- Seats the left edge of a lift-off steel tray in a robot's forearm, and keeps spills out of the arm.
- Datum: the tray's floor level; sizes left of the robot's middle and ahead of its shoulder.
- Tray: floor out to 188 left, from 147 to 393 ahead. Its sides slope out to 196 at the rim, whose flange is 19 up.
- Forearm recess: open above -7.15, from 135 ahead. It runs from the arm's inner skin, about 147 left, to the outer half shell at 198.
- Two ribs, 8 thick, carry it at -7, centred 204 and 314 ahead.
- A hand hangs below its front end on M4 threads at 175 left, 332 and 350 ahead.
- Load: 80 N, at worst all at the front end.
- Wiped daily. 120 a year.

A floor with two upright walls closes the recess in one piece, so a cloth wipes it out and soup can't run into the arm. The floor fills the 7 mm between ribs and tray, is 50 mm wide, and gives the tray 40 mm of overlap.

It runs on to 360 mm ahead, 46 past the front rib's centre, to carry the hand. With 80 N at the tip that is 3.7 N m, or 9 MPa in the floor, acceptable for printed ABS.

The side wall is 2 mm thick and rises 17 mm, just under the tray's flange. It leaves about 1 mm beside the pan, so the tray can't wander. The rear wall follows the forearm's outline. Two countersunk holes keep the hand's screws below the tray.

At 120 a year a mould wouldn't pay, so it is printed. Paint seals the layers, and methacrylate paste beds it on ribs and shell.

The part in CadQuery (millimetres):

```python
"""Left rest. The origin is on the ground under the robot's middle, level with its shoulders fore and aft: left is +x, ahead is -y, and the tray's floor level is z = 823."""

import math
import cadquery as cq

DRAFT = 0.035  # the slope of shoulders, flanks and arms away from the parting
SEAM = 0.09  # each half shell stops so far short of its parting, for glue or for play
BOND = 0.15  # the bed of methacrylate paste at its thinnest
ARM_X, CUFF_Y = 198, -318
ARM_ROWS = [(0, 1142, 0, 0.5, 0.5, 1, 1, 2), (0, 1138, 0, 28, 14, 18, 18, 2), (0, 1126, 0, 41, 28, 32, 32, 2), (0, 1102, 0, 46, 43, 43, 43, 2), (0, 1060, 0, 47, 48, 47, 47, 2),
            (0, 1000, 0, 47, 46, 46, 46, 2), (0, 925, 0, 46, 41, 43, 43, 2), (-2, 872, 4, 50, 44, 46, 46, 2), (-8, 834, 18, 54, 48, 52, 50, 2),
            (-28, 806, 40, 54, 50, 57, 54, 2.2), (-66, 797, 64, 53, 51, 49, 56, 2.5), (-122, 796, 90, 52, 52, 44, 52, 3), (-200, 797, 90, 52, 55, 43, 52, 3.2),
            (CUFF_Y, 798, 90, 51, 59, 42, 54, 3.2)]
REBATE_Y, REST_Z = (-404, -135), 816  # the tray lies sunk in forearms and hands
REST_X = 148
REST_END = -360
REST_WALL = 2
HAND_R = 48
HAND_TOP = 840
HAND_SCREWS = [(175, y) for y in (-332, -350)]  # a hand hangs under the end of its rest, and is changed by these
TRAY_Z = 823
CLEAR = {3: 3.4, 4: 4.5, 5: 5.5, 6: 6.6, 8: 9}


def eased(rows, steps, measure):
    """Rows on smooth curves that pass through the given ones and never overshoot them, so many to each span."""
    spans = [math.dist([a[k] for k in measure], [b[k] for k in measure]) for a, b in zip(rows, rows[1:])]
    rates = [[(v - u) / h for u, v in zip(a, b)] for a, b, h in zip(rows, rows[1:], spans)]
    slopes = [rates[0], *([2 * p * q / (p + q) if p * q > 0 else 0 for p, q in zip(a, b)] for a, b in zip(rates, rates[1:])), rates[-1]]
    return [[(1 + 2 * t) * (1 - t) ** 2 * a + t * (1 - t) ** 2 * h * p + t * t * (3 - 2 * t) * b + t * t * (t - 1) * h * q for a, b, p, q in zip(rows[k], rows[k + 1], slopes[k], slopes[k + 1])]
            for k, h in enumerate(spans) for t in (i / steps for i in range(steps))] + [list(rows[-1])]


def row_at(rows, column, value):
    """The row between two others at which a rising column has this value."""
    k = next(i for i, r in enumerate(rows) if r[column] > value)
    a, b = rows[k - 1], rows[k]
    return [u + (v - u) * (value - a[column]) / (b[column] - a[column]) for u, v in zip(a, b)]


def half_oval(count, fullness):
    """Points across half a unit oval, from 1 to -1. Its fullness at each angle is 2 for a circle, 4 for nearly a square."""
    ways = [(math.cos(math.pi * k / count), math.sin(math.pi * k / count)) for k in range(count + 1)]
    return [(c * r, s * r) for c, s in ways for r in [(abs(c) ** fullness(c) + abs(s) ** fullness(c)) ** (-1 / fullness(c))]]


def arm_oval(row, side, depth=0):
    """Half a section of the arm, so far under its skin: outward and forward of its centre."""
    inward, outward, front, back, n = row[3:]
    reach = (outward if side > 0 else inward) - depth
    return [(side * (SEAM + v * reach), u * ((front if u > 0 else back) - depth - DRAFT * v * (1 - v) * reach)) for u, v in half_oval(16, lambda c: n if c > 0 else 2)]


def arm_row(y):
    """The forearm's row at this place."""
    return row_at(eased(ARM_ROWS, 16, (0, 1, 4))[::-1], 0, y)


def arm_section(row, depth):
    """The points around a whole section of the arm."""
    return arm_oval(row, 1, depth) + arm_oval(row, -1, depth)[-2:0:-1]


def make_left_rest():
    """The tray's seat. Its floor and two walls close the forearm's rebate, so that a cloth wipes it, and its end carries the hand."""
    side, rear, row = ARM_X - SEAM, REBATE_Y[1] - BOND, arm_row(REBATE_Y[1])
    corner = cq.Workplane("XY", origin=(side, rear, REST_Z))

    def block(width, length, height):
        """A box inward, ahead and up from the rear outer corner."""
        return corner.box(-width if width < 0 else width, length, height, centered=False).translate((-width, -length, 0))

    rear_wall = (  # rear wall, shaped like the forearm
        cq.Workplane("XZ", origin=(ARM_X, rear, row[1]))
        .spline(arm_section(row, 2 * BOND), periodic=True, makeWire=True)
        .extrude(REST_WALL)
        .intersect(block(side - REST_X, 2 * REST_WALL, HAND_R).translate((0, REST_WALL, 0)))
    )
    return (
        block(side - REST_X, rear - REST_END, TRAY_Z - REST_Z)
        .union(block(REST_WALL, rear - CUFF_Y, HAND_TOP - REST_Z))
        .union(rear_wall)
        .edges("|Z").edges("<Y").fillet(4)
        .copyWorkplane(cq.Workplane("XY", origin=(0, 0, TRAY_Z)))
        .pushPoints(HAND_SCREWS)
        .cskHole(CLEAR[4], SUNK_HEAD[0] + 0.2, 90)
    )


SUNK_HEAD = (8.96, 2.48, 2.5)  # ISO 10642, M4

result = make_left_rest()
```
